This deck closes the top of a six-rotor drone's frame and carries its electronics. Datum: the centre axis, x left, y aft.

Arms lie every 60 degrees from x. Their flat-topped sockets have M3 threads 20.5 mm each side of the arm's line: at radii 72, 88, 103 and 138 on the two x arms, 72 and 168 on the other four.

M3 soft mounts for the flight controller stand at (±33, ±33), screwed from below. Four radios sit at radius 94, at 30, 150, 210 and 330 degrees, with M3 screws ±27 mm across. M3 posts for the shell stand at (±132, ±40). Leads rise 52 mm out on both axes, and at (0, -100).

At full thrust an x arm's outer socket lifts with 167 N and its inner ones pull down with 133 N, shared with another deck below. Damp air; 100 a year.

Everything that the deck meets is flat and at one level, so it can be a single laser-cut sheet with no bends. I choose 6061-T6, 1.21 mm thick, which also holds clinch nuts and posts for the radios and the shell. Their holes are 4.2 mm; the socket and soft-mount screws pass through 3.4 mm holes.

The outline follows the loads. A lobe 52 mm wide runs out over each arm and ends 5 mm past the last screw line, and two side wings reach the shell posts. Between the inner and outer sockets I cut windows 24 mm wide, inside the screw rows. They take out about 31 g.

Four slots of 14 x 46 mm pass the leads near the flight controller, and one of 24 x 26 mm passes those at the nose. The edges are brushed by hand, since leads lie against them, and the sheet is anodised against damp.

The part in build123d (millimetres):

```python
"""Upper deck."""

from math import cos, radians, sin
from build123d import *

SIDES = (1, -1)


def turned(x, y, angle):
    a = radians(angle)
    return x * cos(a) - y * sin(a), x * sin(a) + y * cos(a)


def quarters(x, y):
    return [(i * x, j * y) for i in SIDES for j in SIDES]


THIN = 1.21
M3_CLEAR = 3.4
CLINCH_HOLE = 4.2
STATIONS = range(6)
ARM_STEP = 60
SOCKET_AT = ((72, 88, 103, 138), (72, 168), (72, 168))  # on the side arm, which carries the battery tray and a leg, and on the two that follow it
SOCKET_SCREW_Y = 20.5
LOBE_R, LOBE_W, LOBE_EDGE, CAMERA_LEADS_Y = 134, 52, 5, 100
LEDGE_SCREW = (132, 40)
FLIGHT_HOLE = 33
RADIO_SCREW = 27
RADIO_R = 94
RADIO_AT = {"Control radio": 30, "Video radio": 150, "Navigation receiver": 210, "Remote ID module": 330}
SOCKETS = [(k, r) for k in STATIONS for r in SOCKET_AT[k % 3]]
SOCKET_SCREWS = [turned(r, s * SOCKET_SCREW_Y, ARM_STEP * k) for k, r in SOCKETS for s in SIDES]
RADIO_SCREWS = [turned(RADIO_R, s * RADIO_SCREW, a) for a in RADIO_AT.values() for s in SIDES]

with BuildPart() as deck:
    with BuildSketch():
        Polygon(*[turned(LOBE_R, s * LOBE_W / 2, ARM_STEP * k) for k in STATIONS for s in (-1, 1)], align=None)
        with Locations(*[Rot(0, 0, ARM_STEP * k) * Pos(SOCKET_AT[k % 3][-1] + LOBE_EDGE, 0) for k in STATIONS]):
            RectangleRounded(60, LOBE_W, 3, align=(Align.MAX, Align.CENTER))
        with Locations(*[(s * (LEDGE_SCREW[0] - 14), 0) for s in SIDES]):
            RectangleRounded(41, 2 * LEDGE_SCREW[1] + 14, 7)  # wings that carry the shell
        for k in STATIONS:
            first, *_, last = SOCKET_AT[k % 3]
            with Locations(Rot(0, 0, ARM_STEP * k) * Pos((first + last) / 2, 0)):
                RectangleRounded(last - first - 18, 24, 8, mode=Mode.SUBTRACT)
        with Locations((0, -CAMERA_LEADS_Y)):
            RectangleRounded(24, 26, 8, mode=Mode.SUBTRACT)  # the forward camera's leads come up here
        with PolarLocations(52, 4):
            RectangleRounded(14, 46, 6, mode=Mode.SUBTRACT)  # the signal leads come up here
        with Locations(*SOCKET_SCREWS, *quarters(FLIGHT_HOLE, FLIGHT_HOLE)):
            Circle(M3_CLEAR / 2, mode=Mode.SUBTRACT)
        with Locations(*RADIO_SCREWS, *quarters(*LEDGE_SCREW)):
            Circle(CLINCH_HOLE / 2, mode=Mode.SUBTRACT)
    extrude(amount=THIN)

result = deck.part
```
